- This cover closes the encoder at the rear of a servo motor and carries the encoder's connector.
- Datum: motor axis and the housing's rear face; z points rearward, y up.
- Housing: 76 mm bore, 4.5 mm deep, with an O-ring recess at its mouth. Four M3 threads lie on a 46.5 mm radius at 60°, 150°, 240° and 330°.
- Inside: a board holder 60.2 mm across reaches z = 6.6, and leads need room to z = 20.
- Connector: 22 mm square flange facing up, centred at x = -11.5, z = 15.5, on a seat at y = 40. It has M2.5 screws on a 17 mm square, reaching 4.9 mm into the seat, a 13 mm body and solder pins reaching 8 mm below the flange. A flat gasket lies under it.
- IP67, coolant spray, occasional knocks.
- End by z = 30 and stay within 55 mm of the axis.
- 20,000 a year.

A round cover with a square connector boss suits A380 die casting: the boss, four screw ears and the wire way all come from the tool. The walls are about 2.5 mm. The wire way is cored down from the seat, about 16 mm across, so it clears the connector's 13 mm body and leaves metal round the screw threads.

Only what seals or locates is machined: the spigot with its joint face, the connector seat and the holes. The spigot is 4 mm long with 0.09 mm of play in the bore. That is loose enough for easy fitting, and harmless because the board is centred by its own holder. The joint face squeezes the O-ring.

The connector seat is milled flat for the gasket, with M2.5 holes 6.3 mm deep. The cap ends 27 mm behind the joint, just past the connector's flange. Paint protects the outside.

The model, in OpenSCAD:

```openscad
// Encoder cap. The housing's rear face, z = 0 in the brief, lies at z = 162 here; the axis and directions are the same.

$fn = 96;
ROUND_FN = 240;  // on the large turned faces
ARC_STEPS = 16;
eps = 0.01;

STOCK = 0.5;  // on cast faces that are machined
DRAFT = 1;
LEAD_IN = 0.5;
CAP_PLAY = 0.09;  // on the diameter
CLEAR_3 = 3.4;  // clearance hole for M3
ENCODER_Z = 162;
ENCODER_R = 42;
ENCODER_BORE_R = 38;
EAR_R = 46.5;
EAR_W = 7.5;
EAR_ANGLE = 60;
SMALL_PITCH = 17;
SMALL_POCKET_R = 7;
SMALL_TAP = 6.3;
CAP_END = 189;
CAP_R = 34.5;
CAP_WALL = 2.5;
CAP_FLANGE_T = 3.5;
CAP_SPIGOT_L = 4;
CAP_BOSS_X = -11.5;
CAP_BOSS_Z = 177.5;
CAP_BOSS_W = 23.5;
CAP_BOSS_TOP = 40;
CAP_PAD_L = 23.4;
CAP_OPENING_DEPTH = 19;
QUARTERS = [0, 90, 180, 270];

front = ENCODER_Z - STOCK;
flange_back = ENCODER_Z + CAP_FLANGE_T;


// A connector's seat: its z points up, along the part's y.
module on_seat() {
    translate([CAP_BOSS_X, CAP_BOSS_TOP, CAP_BOSS_Z]) rotate([-90, -90, 0]) children();
}

// The chamfered end of a round that runs from z in the direction way.
function nose(r, z, way) = [[r - LEAD_IN, z], [r, z + way * LEAD_IN]];

// A spigot and the joint face round it; length is signed.
function spigot(bore_r, face_z, length, inner_r, outer_r, play) =
    let (r = bore_r - play / 2, end = face_z + length)
    concat([[inner_r, end]], nose(r, end, -sign(length)), [[r, face_z], [outer_r, face_z]]);

CAP_SPIGOT_CUT = spigot(ENCODER_BORE_R, ENCODER_Z, -CAP_SPIGOT_L, 33, EAR_R + EAR_W, CAP_PLAY);

function unit(v) = v / norm(v);

// The arc of radius r that rounds the corner p between a and b.
function corner(a, p, b, r) =
    let (
        u = unit(a - p),
        v = unit(b - p),
        half = acos(u * v) / 2,
        centre = p + unit(u + v) * r / sin(half),
        first = p + u * r / tan(half) - centre,
        start = atan2(first[1], first[0]),
        sweep = sign(cross(p - a, b - p)) * (180 - 2 * half)
    )
    [for (i = [0 : ARC_STEPS])
        let (t = start + sweep * i / ARC_STEPS)
        centre + r * [cos(t), sin(t)]];

function flat(p) = [p[0], p[1]];

// An outline in which a point's third number is its fillet radius.
function rounded(points) =
    let (n = len(points))
    [for (i = [0 : n - 1])
        let (p = points[i])
        each len(p) == 3
            ? corner(flat(points[(i + n - 1) % n]), flat(p), flat(points[(i + 1) % n]), p[2])
            : [p]];

// A round body from its half section.
module turned(points) {
    rotate_extrude($fn = ROUND_FN) polygon(rounded(points));
}

// What a turning cut takes away: all between its outline and the level z.
module swarf(outline, z) {
    turned(concat(outline, [[outline[len(outline) - 1][0], z], [outline[0][0], z]]));
}

// Radial lobes with round ends, centred at the two radii.
module lobes(inner, outer, width, height, taper) {
    for (a = QUARTERS)
        rotate(EAR_ANGLE + a)
            hull()
                for (r = [inner, outer])
                    translate([r, 0, 0])
                        cylinder(h = height, r1 = width / 2, r2 = width / 2 - height * tan(taper));
}

module cap_room() {
    rim = front - CAP_SPIGOT_L;
    inner = CAP_R - CAP_WALL;
    floor_z = CAP_END - CAP_WALL;
    turned([[0, rim - eps], [35, rim - eps], [34.8, rim + 3], [inner + 0.7, rim + 5],
            [inner, floor_z, 1.5], [0, floor_z]]);
}

// The cored way from the connector's seat into the cap.
module cap_opening() {
    r = SMALL_POCKET_R + 1;
    on_seat()
        translate([0, 0, 1 - CAP_OPENING_DEPTH])
            cylinder(h = CAP_OPENING_DEPTH, r1 = r - CAP_OPENING_DEPTH * tan(2), r2 = r);
}

module cap_boss() {
    depth = 25;
    height = CAP_END - front;
    inset = 2 * height * tan(DRAFT);
    translate([CAP_BOSS_X, CAP_BOSS_TOP + 0.8 - depth / 2, front])
        linear_extrude(height = height, scale = [1 - inset / CAP_BOSS_W, 1 - inset / depth])
            square([CAP_BOSS_W, depth], center = true);
}

module cap_casting() {
    difference() {
        union() {
            turned([[0, front - CAP_SPIGOT_L], [ENCODER_BORE_R + 0.35, front - CAP_SPIGOT_L],
                    [ENCODER_BORE_R + 0.55, front], [ENCODER_R, front],
                    [ENCODER_R - 0.15, flange_back], [CAP_R + 0.5, flange_back, 1],
                    [CAP_R, CAP_END, 1.5], [0, CAP_END]]);
            translate([0, 0, front])
                lobes(ENCODER_R - 2, EAR_R, EAR_W, flange_back - front, 2);
            cap_boss();
        }
        cap_opening();
        cap_room();
    }
}


difference() {
    cap_casting();
    swarf(CAP_SPIGOT_CUT, 150);
    for (a = QUARTERS)
        rotate(EAR_ANGLE + a)
            translate([EAR_R, 0, ENCODER_Z - 1])
                cylinder(h = CAP_FLANGE_T + 2, d = CLEAR_3);
    on_seat() {
        translate([-CAP_PAD_L / 2, -(CAP_BOSS_W + 2) / 2, 0])
            cube([CAP_PAD_L, CAP_BOSS_W + 2, 4 * STOCK]);
        for (i = [-1, 1], j = [-1, 1])
            translate([i * SMALL_PITCH / 2, j * SMALL_PITCH / 2, -SMALL_TAP])
                cylinder(h = SMALL_TAP + 1, r = 1.25);
    }
}
```
